A suspension pivot's housing sits in the rover's side wall and must not pull out. Please design what retains it. Datum is the pivot's axis on the wall's outer face, x forward, z up.

The housing's collar lies on the wall, 46 mm in diameter and 2.5 mm thick. In front of it is a bush flange of 24 mm, 1 mm thick, and then a turning shaft of 22 mm; keep clear of both. Two dowels, pressed into the wall at z = ±17.5, end just under the collar's face and should not be able to creep out. The wall has M4 threads at x = ±29, z = -10. Screw heads of 7.6 mm stand at (43, -2), (0, 37) and (-42, -4). The swinging arm passes 31 mm off the wall.

When the rover skids round, the wheels pull outward with about 140 N. Dusty soil; four a year.

The collar stands proud of the wall, so the retainer has to reach over it and still bear on the wall beside it. I use a rectangle of 4.76 mm 6061 plate with a round recess in its back, 46.4 mm wide and 2.5 deep, the collar's own thickness. The outline is laser-cut; the recess is milled, since a laser cannot leave a floor.

The opening is 25 mm. It clears the bush flange by 0.5 all round, and leaves a lip 2.26 mm thick that overlaps the collar by 10.5 mm. That is ample for 140 N, and it covers both dowels.

The plate is 76 mm wide, which just fits between the two side screw heads, and 62 high, under the upper one. Two countersunk M4 screws at x = ±29 hold it, with their heads flush. Between recess and countersink some 3 mm of metal remain.

CAD program (CadQuery, mm):

```python
"""Pivot plate. Its back lies on the wall at z = 0, and z points out of the wall; y is the brief's z, upward."""

import cadquery as cq

T48 = 4.76
CLEAR = {3: 3.4, 4: 4.5, 5: 5.5, 6: 6.6}  # clearance holes
HEAD_SINK = 2.24  # ISO 10642 head, in screw diameters
STUB_D = 16
PIVOT_PLATE, PIVOT_PLATE_SCREW = (76, 62), (29, -10)
COLLAR_D = 46
COLLAR_T = 2.5

(w, h), (x, y) = PIVOT_PLATE, PIVOT_PLATE_SCREW
plate = (
    cq.Workplane("XY")
    .box(w, h, T48, centered=(True, True, False))
    .edges("|Z")
    .fillet(1)
    .faces("<Z")
    .workplane(origin=(0, 0, 0))
    .cboreHole(STUB_D + 9, COLLAR_D + 0.4, COLLAR_T)
    .faces(">Z")
    .workplane(origin=(0, 0, 0))
    .pushPoints([(-x, y), (x, y)])
    .cskHole(CLEAR[4], HEAD_SINK * 4, 90)
)

result = plate
```
